- One of two equal pieces that close a ring of fixed vanes between two rotor rows of a turbomolecular pump. It turns gas down toward the next row.
- Datum: pump axis, and the ledge it rests on (z = 0), between radii 143 and 148.
- The spacer above presses on the rim from z = 0.6, outward from radius 143. Its skirt has a bore radius of 148.1. Clamping force: 3 kN round the ring.
- Rotor hub: radius 56. Rotor blades reach radius 141.5; the row below ends at z = −2.5, the row above starts at z = 15.5. Keep 1.5 mm off all of them.
- The rotor is in place first, so the piece goes in from the side.
- The rotor turns clockwise seen from above, at 27,000 rpm. The top edges of its blades lead.
- Corrosive process gas, up to 120 °C.
- 1,000 a year.

The rotor is already in the way, so the ring is split and each half slides in sideways. Each half stops 0.25 mm short of the split line, so the two cannot jam.

The clamping space is 0.6 mm, which suits a stamping from 5052 sheet of that thickness, nickel plated against the gas. Fourteen vanes are slit free and bent up by 34° along radial spokes, with an inside radius of 1 mm. Their top edges point anticlockwise, against the rotor's lean.

Near the hub the next spoke limits a vane to 8.6 mm of width. At the rim the height does: 21.9 mm of vane reaches z = 13, which leaves 2.5 mm to the row above.

A 4 mm band ties the spokes together at the inside, 2 mm off the hub. The windows end within radius 143, so the clamped rim is whole. At its radius of 147.75, the skirt drops freely over it.

The model, in build123d:

```python
"""Upper stator."""

from collections import namedtuple
from math import cos, radians, sin, tan
from build123d import *

THROAT_R = 143
Stage = namedtuple("Stage", "stator row gap hub_r blades leans thicknesses vanes lean")
UPPER = Stage(13, 18, 2.5, 56, 24, (50, 32), (1.6, 0.8), 28, 34)
STATOR_R = 148
HUB_GAP = 2
RIB = 4
STATOR_T, STATOR_PLAY, SPOKE, SLIT, VANE_BEND = 0.6, 0.25, 3, 1, 1
Vane = namedtuple("Vane", "x0 x1 root allowance widths window")


def vane(stage):
    """One vane in the flat: it hangs on the spoke along x, in a window that reaches to the next spoke."""
    pitch, lean = radians(360 / stage.vanes), radians(stage.lean)
    x0, x1 = stage.hub_r + HUB_GAP + RIB + SLIT, THROAT_R * cos(pitch) - SLIT
    root, allowance = SPOKE / 2 + 1.25 * STATOR_T, lean * (VANE_BEND + 0.43 * STATOR_T)
    next_spoke = [x * tan(pitch) - SPOKE / 2 / cos(pitch) for x in (x0 - SLIT, x1 + SLIT)]
    widest = (stage.stator - STATOR_T - VANE_BEND * (1 - cos(lean))) / sin(lean)
    widths = [min(widest, y - SLIT - root - allowance) for y in next_spoke]
    window = [(x0 - SLIT, SPOKE / 2), (x0, SPOKE / 2), (x0, root + allowance + widths[0]), (x1, root + allowance + widths[1]),
              (x1, SPOKE / 2), (x1 + SLIT, SPOKE / 2), (x1 + SLIT, next_spoke[1]), (x0 - SLIT, next_spoke[0])]
    return Vane(x0, x1, root, allowance, widths, window)


stage = UPPER

v = vane(stage)
hinge = Axis((0, v.root, STATOR_T + VANE_BEND), (1, 0, 0))
with BuildPart() as one:
    with BuildSketch(Plane.XZ.offset(-v.root)) as root:
        with Locations((v.x0, 0)):
            Rectangle(v.x1 - v.x0, STATOR_T, align=Align.MIN)
    extrude(root.sketch, v.root - SPOKE / 2)
    revolve(root.sketch, hinge, stage.lean)
    with BuildSketch(Plane(Pos(hinge.position) * Rot(stage.lean, 0, 0) * Pos(-hinge.position))):
        Polygon((v.x0, v.root), (v.x1, v.root), (v.x1, v.root + v.widths[1]), (v.x0, v.root + v.widths[0]), align=None)
    extrude(amount=STATOR_T)
with BuildPart() as stator:
    with BuildSketch():
        Circle(STATOR_R - STATOR_PLAY)
        Circle(stage.hub_r + HUB_GAP, mode=Mode.SUBTRACT)
        with Locations((0, STATOR_PLAY)):
            Rectangle(2 * STATOR_R, STATOR_R, align=(Align.CENTER, Align.MIN), mode=Mode.INTERSECT)
        with PolarLocations(0, stage.vanes // 2, angular_range=180):
            Polygon(v.window[0], *v.window[5:], align=None, mode=Mode.SUBTRACT)
    extrude(amount=STATOR_T)
    with PolarLocations(0, stage.vanes // 2, angular_range=180):
        add(one.part)

result = stator.part
```
